A robot's turret turns a little more than a full circle, so its end stop has to travel. A steel shoe 43.7 mm in diameter, with a 52 mm collar below and a 50 mm post above, must slide 93 mm each way from the middle along a straight line, and be stopped hard at both ends. This part guides and stops it. It bridges two bosses on the iron base, 56 mm across and 152 mm either side of the middle. A bracket's edge lies 44 mm inward of the sliding line, and the turret's dog sweeps 36 mm above the bosses, almost as far out as their centres. The stop bears 29 kN from the drive, and 75 kN once in a crash; the dog pushes on the post about 52 mm above the bosses. Forty are made a year.

A plate with one long slot does both jobs: its flanks guide the shoe, and its round ends stop it. The slot is 44 mm wide, which leaves the shoe 0.3 mm of play, and its end radii lie 186 mm apart, for 93 mm of travel each way.

In a crash the shoe presses on the slot's end with 75,000 / (43.7 × 31.75) = 54 MPa. The 20 mm webs beside the slot would see 59 MPa if they carried all of it. S355 takes both. But these are means, and the dog pushes 52 - 31.75 = 20 mm above the plate's top, so the shoe also tips. The post's rim in front and the collar's behind, about 30 mm apart, then grip the slot's edges with 75,000 × 20 / 30 = 50 kN. The collar has only some 75 mm² there, which makes 670 MPa, nearly twice the yield point of S355; the drive's 29 kN makes 260 MPa, which it takes. In S355 the slot's edges would give way in a crash, so the plate is wear plate of 400 HB, which yields at about 1000 MPa. The shoe's collar bears the same 670 MPa, so its designer is asked for steel that is tempered to yield at 1000 MPa too.

The plate is 84 mm wide, so it clears the bracket by 2 mm. At 31.75 mm thick it passes under the dog. Two M16 screws hold it, in counterbores 17 mm deep, because the dog sweeps close above them. The outline is plasma-cut; slot and holes are milled, with carbide in so hard a plate, as they locate the shoe.

CAD program (CadQuery, mm):

```python
"""Stop guide, of wear plate, 400 HB."""

import cadquery as cq

SIDES = (-1, 1)
CLEAR = {3: 3.4, 4: 4.5, 5: 5.5, 6: 6.6, 8: 9, 10: 11, 12: 13.5, 14: 15.5, 16: 17.5, 24: 26}  # ISO 273 medium

trail_travel = 93
trail_slot = 44
trail_size = (84, 350, 31.75)
trail_screw_y = 152

result = (
    cq.Workplane("XY")
    .box(*trail_size, centered=(True, True, False))
    .edges("|Z")
    .fillet(30)
    .faces(">Z")
    .workplane(origin=(0, 0, trail_size[2]))
    .slot2D(2 * trail_travel + trail_slot, trail_slot, 90)
    .cutThruAll()
    .faces(">Z")
    .workplane(origin=(0, 0, trail_size[2]))
    .pushPoints([(0, s * trail_screw_y) for s in SIDES])
    .cboreHole(CLEAR[16], 26, 17)
)
```
